- The moving member of a telescopic boom that carries a concrete poker on a cable. It runs out 400 mm.
- Datum: its front end, on its axis.
- It slides in a square bore of 66 mm. Guide pads bear on its four faces, their middle 87 mm back when drawn in and 487 mm back when run out.
- A pad holder sits in its rear end, 696 mm back, fixed by a 6 mm cross pin 15 mm from that end.
- A 20 mm cross shaft from the drive passes through, 32 mm back and 14 mm above the axis.
- 3 mm side plates grip its front 48 mm and are 60 mm apart.
- Load: up to 850 N downwards, 150 mm ahead of the datum, plus 8 kg of attachments.
- Outdoors, with slurry.
- 180 a year.

Full run-out is the worst case. The pull then acts 150 + 487 = 637 mm ahead of the front pads and gives 541 N m. The attachments bring it to about 580.

The side plates fix the width at 60 mm, and a square section gives the pads four equal flat faces. A 60 x 60 x 2 tube has a section modulus of about 8,400 mm³, so it sees 69 MPa. In S355 that is a factor of five. The 850 N bends it by about 1.4 mm over that length.

The tube is sawn to 696 mm and drilled across twice: 6 mm for the rear pin and 20.2 mm for the drive's shaft. Neither hole ever lies under the front pads, where bending peaks. The side plates are welded on, and the tube is powder coated with them.

The model, in OpenSCAD:

```openscad
// Inner tube. z runs back from its front end, and up is -y.

$fn = 96;

INNER = 60;
BOOM_WALL = 2;
INNER_Y = [-700, -4];
SLIDER_PIN_IN = 15;
ACTUATOR_Z = 14;
ACTUATOR_Y = [-668, -10];
BOSS_D = 20;

length = INNER_Y[1] - INNER_Y[0];


module rounded_rectangle(w, h, r) {
    offset(r = r)
        square([w - 2 * r, h - 2 * r], center = true);
}


// A round bar along x from start.
module barrel(d, start, length) {
    translate(start)
        rotate([0, 90, 0])
            cylinder(d = d, h = length);
}


// A length of hollow section along z from 0.
module box_tube(w, h, wall, length) {
    linear_extrude(length)
        difference() {
            rounded_rectangle(w, h, 2 * wall);
            rounded_rectangle(w - 2 * wall, h - 2 * wall, wall);
        }
}


module inner_tube() {
    difference() {
        box_tube(INNER, INNER, BOOM_WALL, length);
        barrel(6, [-INNER, 0, length - SLIDER_PIN_IN], 2 * INNER);
        barrel(BOSS_D + 0.2, [-INNER, -ACTUATOR_Z, ACTUATOR_Y[0] - INNER_Y[0]], 2 * INNER);
    }
}


inner_tube();
```
